The front skirt of a robot's base is a 3 mm ABS cover. It hangs from the chassis at four points, and this piece makes the joint at each.

- Datum: the screw's axis, at the chassis's underside.
- The chassis has an M4 thread there, right through its 4.8 plate, with free room above.
- The skirt's inner face is 11.1 from the axis at the datum and 11.9 at 35 below it. In plan it is hollow toward the axis, with a radius of about 271 at two of the points and 1511 at the other two.
- The skirt ends 41 below the datum; the floor is at 66.
- The screw must be reached with a key while the robot stands on its wheels, and its head must stay inside the skirt.
- A hand or foot may drag at one point with 100 N.
- Wet mopping.
- 800 a year.

The key has only the 25 mm under the skirt to work in, so the screw's head has to come down to it. The lug is therefore a post 35 mm tall: an M4 × 40 screw passes right through it, and its head ends 2 mm above the skirt's edge, out of sight but within reach.

It is printed in ABS, the skirt's own material, so one adhesive suits both sides. The bonding face is 14 by 35 mm; 100 N spread evenly on it is 0.2 MPa. Dragged outward at the skirt's edge, the same 100 N acts 23.5 mm below the middle of the bond: 2350 N mm on 14 × 35² / 6 = 2858 mm³ adds 0.8 MPa, so the bond's lower end sees 1.0 MPa. A methacrylate adhesive for ABS holds several times that. That face leans with the skirt and leaves 0.2 mm for glue at the top and 0.3 mm at the bottom, at the middle of its width. It is flat, so where the skirt curves at 271 mm its side edges have 0.1 mm less.

The body reaches 6 mm behind the screw's axis, with its inner corners rounded to 4 mm. Printing suits 800 small pieces a year and makes the slanted face at no extra cost.

The part in CadQuery (millimetres):

```python
"""Cover lug. Hangs under the chassis. It reaches down to the skirt's edge, so that a key finds its screw while the robot stands."""

import cadquery as cq

DECK_T = 4.76
WALL = 3
CLEAR = {3: 3.4, 4: 4.5, 5: 5.5, 6: 6.6}
LUG_GLUE = 0.18
FORMED_PLAY = 0.3
SKIRT_Z = 25
CHASSIS_Z = 66
FLOOR_Z = 200
SCAN_GAP = 13
DECK_Z = FLOOR_Z - SCAN_GAP - DECK_T
BASE_ROWS = ((1, 15, 0, SKIRT_Z), (1, 12, 0, 167), (1, 2, 0, DECK_Z - 0.8))
LUG_W = 14
LUG_H = 35
LUG_BACK = 6


def rim_growth(rows, z):
    """How far the skirt's drafted outer face stands outside the screw's axis, at z above the floor."""
    (_, low, _, z0), (_, high, _, z1) = rows[:2]
    return low + (high - low) * (z - z0) / (z1 - z0)


top, foot = (rim_growth(BASE_ROWS, z) - WALL - glue for z, glue in ((CHASSIS_Z, LUG_GLUE), (CHASSIS_Z - LUG_H, FORMED_PLAY)))
lug = (
    cq.Workplane("YZ")
    .polyline([(LUG_BACK, 0), (-top, 0), (-foot, -LUG_H), (LUG_BACK, -LUG_H)])
    .close()
    .extrude(LUG_W / 2, both=True)
    .edges("|Z and >Y")
    .fillet(4)
    .faces(">Z")
    .workplane(origin=(0, 0, 0))
    .hole(CLEAR[4])
)

result = lug
```
